We need the intermediate shaft of a small two-stage spur gearbox, 3,000 a year. It runs in grease at 42.5 rpm, both ways, and carries up to 0.86 N m.

Measure along the shaft from the flange face of the first bush. The second bush's flange face is at 11.9 mm. Both are sintered bronze, 6 mm bore and 6 mm long, and extend outwards from those faces into blind seats.

Its 17-tooth pinion, module 0.7, 20°, drives a 68-tooth gear at 29.75 mm centres. That gear's teeth lie from 0.5 to 6.0 mm. A separate steel wheel, 5 mm wide with an 8 mm bore, must be fixed from 6.9 to 11.9 mm and run against the second flange. Brake springs push it there with 60 N.

The pinion is only 13.3 mm over its teeth, so cutting it on the shaft saves a joint. The blank is turned from 16MnCr5, hobbed, case-hardened, then ground on its journals and wheel seat. With plain ends, the hobbing and grinding would lack the centres that keep teeth, seat and journals true to each other. So each end has a 60° centre hole, 3 mm across at its mouth and 2.6 mm deep, which leaves a flat 1.2 mm wide around it.

The teeth run 6.4 mm, covering the mating gear's full width. The tooth force is 0.86/0.00595 = 144 N, and 144/(5.5 × 0.7 × 0.3) gives about 125 MPa of bending, light for this steel.

The wheel seat is 8.03 mm for an 8 mm bore. That press fit carries the torque without a key, and the tooth ends form the shoulder that sets the wheel's place.

Both journals are 5.97 mm in diameter and 5.5 mm long, so their ends stay short of the bush ends. The pinion's free face starts 0.5 mm from the first flange. The springs take up that float, so no shims are needed.

CAD program (CadQuery, mm):

```python
"""Pinion shaft, along z: z = 0 is the pinion's free face, 0.5 mm from the first bush's flange face, and z rises towards the second bush."""

from math import acos, cos, degrees, pi, radians, sin, tan
import cadquery as cq

THIN_GASKET = 0.5
SQUEEZED = 0.8
SEAM = THIN_GASKET * SQUEEZED
PAD_X = 74.5
PRESSURE_ANGLE = 20
PLATE_X = PAD_X + SEAM
SPUR_MODULE = 0.7
SPUR_BACKLASH = 0.07
PINION_TEETH = 17
BUSH = (6, 10, 6, 14, 2)
BUSH_X = 59
FIRST_W, FIRST_BORE, PRESS = 5, 8, 0.03
IDLER_X = BUSH_X + BUSH[4] + 0.5  # 0.5 is the float; the brake's springs hold the wheel against the second bush
FIRST_X = PLATE_X - BUSH[4] - FIRST_W


def polar(r, angle):
    return r * cos(radians(angle)), r * sin(radians(angle))


def stepped(start, steps, edge):
    """The (radius, z) outline of lengths (diameter, end) in a row, with each outer corner chamfered."""
    points, radii = [], [0, *(d / 2 for d, _ in steps), 0]
    for (d, end), before, after in zip(steps, radii, radii[2:]):
        r = d / 2
        first, last = (min(edge, (r - other) / 2) if r - other > 0.2 else 0 for other in (before, after))
        points += [(r - first, start), (r, start + first)] if first else [(r, start)]
        points += [(r, end - last), (r - last, end)] if last else [(r, end)]
        start = end
    return points


def turned(outside, inside=None):
    """A body of revolution about z between two outlines, both given with z rising."""
    inside = inside or [(0, outside[0][1]), (0, outside[-1][1])]
    return cq.Workplane("XZ").polyline([*outside, *inside[::-1]]).close().revolve(360, (0, 0, 0), (0, 1, 0))


def gear_outline(module, teeth, backlash):
    """Involute teeth, the first on +x."""
    angle, pitch = radians(PRESSURE_ANGLE), module * teeth / 2
    base, tip, root = pitch * cos(angle), pitch + module, pitch - 1.25 * module
    middle = (base + tip) / 2

    def half(r):
        roll = acos(min(base / r, 1))
        return degrees((pi * module / 2 - backlash) / (2 * pitch) + tan(angle) - angle - tan(roll) + roll)

    outline = cq.Workplane("XY").moveTo(*polar(root, -half(base)))
    for k in range(teeth):
        a = 360 * k / teeth
        outline = (
            outline.lineTo(*polar(base, a - half(base)))
            .threePointArc(polar(middle, a - half(middle)), polar(tip, a - half(tip)))
            .threePointArc(polar(tip, a), polar(tip, a + half(tip)))
            .threePointArc(polar(middle, a + half(middle)), polar(base, a + half(base)))
            .lineTo(*polar(root, a + half(base)))
            .threePointArc(polar(root, a + 180 / teeth), polar(root, a + 360 / teeth - half(base)))
        )
    return outline.close()


IDLER_FACE, JOURNAL_L = FIRST_X - IDLER_X, BUSH[2] - 0.5
IDLER_CENTRE_D = 3  # the mouth of each centre hole
IDLER_STEPS = [(BUSH[0] - 0.03, 0), (SPUR_MODULE * (PINION_TEETH + 2), IDLER_FACE), (FIRST_BORE + PRESS, IDLER_FACE + FIRST_W), (BUSH[0] - 0.03, IDLER_FACE + FIRST_W + JOURNAL_L)]

outline = stepped(-JOURNAL_L, IDLER_STEPS, 0.3)
core = [(min(r, FIRST_BORE / 2 + 1), z) for r, z in outline if r < FIRST_BORE / 2 + 1 or z in (0, IDLER_FACE)]

# centre holes, for hobbing and grinding
centre_depth = IDLER_CENTRE_D / 2 / tan(radians(30))
shaft_end = IDLER_STEPS[-1][1]
centres = [
    (IDLER_CENTRE_D / 2, -JOURNAL_L),
    (0, -JOURNAL_L + centre_depth),
    (0, shaft_end - centre_depth),
    (IDLER_CENTRE_D / 2, shaft_end),
]

result = (
    gear_outline(SPUR_MODULE, PINION_TEETH, SPUR_BACKLASH)
    .extrude(IDLER_FACE)
    .intersect(turned(outline))
    .union(turned(core, centres))
)
```
